Behind the moving beam of a gantry, a cable chain feeds the carriage that runs along it. The chain's lower run needs something to lie on.

- Chain: 85 mm wide, 42 mm high, with an end flange 114 mm wide.
- Measured from the beam's middle, the chain is fixed 20 mm to the right. At the carriage's left limit, its lower run reaches 907 mm to the left before it rises.
- Loose leads come in from the right, 780 mm from the middle, and lie open up to the chain's fixed end.
- Three arms, each 60 mm wide, support it from below at 700 and 100 mm left and 600 mm right.
- The gantry accelerates at 1 g, across the chain.
- It rides on the gantry, so keep it light. 200 a year.

Sideways acceleration is what would throw the chain off, so it lies in a channel. I fold it from 2 mm steel sheet with two bends, and weld it to its three arms.

The channel is 122 mm wide inside. The 114 mm end flange has 4 mm on each side, and the chain cannot wander far. The sides are 50 mm high outside, which puts their edges 6 mm above the chain's top. They also make the thin sheet stiff enough to span the 700 mm between arms.

It runs from 895 mm left to 780 mm right, 1675 mm in all. At the left limit, only the last 12 mm of the run overhangs before the chain rises. The right half holds no moving chain; there the same channel keeps the leads together up to the fixed end. They enter over the cut edge of the sheet, which, left bare, would chafe through them in time as the gantry shakes. So the right end gets clip-on rubber edge strip for 2 mm sheet, pushed on after painting and before the leads are laid: 115 mm on the floor and 45 mm on each side. No holes are needed, since arms and chain anchor are welded on.

CAD program (CadQuery, mm):

```python
"""Chain tray."""

import cadquery as cq

SKIN = 2
CHAIN_TRAY_X = (-895, 780)  # the leads enter at the right end, over rubber edge strip pushed on after painting
CHAIN_FLANGE = 114

half = CHAIN_FLANGE / 2 + 3 * SKIN
length = CHAIN_TRAY_X[1] - CHAIN_TRAY_X[0]
height = 50

channel = (
    cq.Workplane("XY", origin=(CHAIN_TRAY_X[0], 0, SKIN))
    .box(length, 2 * (half - SKIN), height - SKIN, centered=(False, True, False))
    .edges("|X").edges("<Z")
    .fillet(SKIN)
)

tray = (
    cq.Workplane("XY", origin=(CHAIN_TRAY_X[0], 0, 0))
    .box(length, 2 * half, height, centered=(False, True, False))
    .edges("|X").edges("<Z")
    .fillet(2 * SKIN)
    .cut(channel)
)

result = tray
```
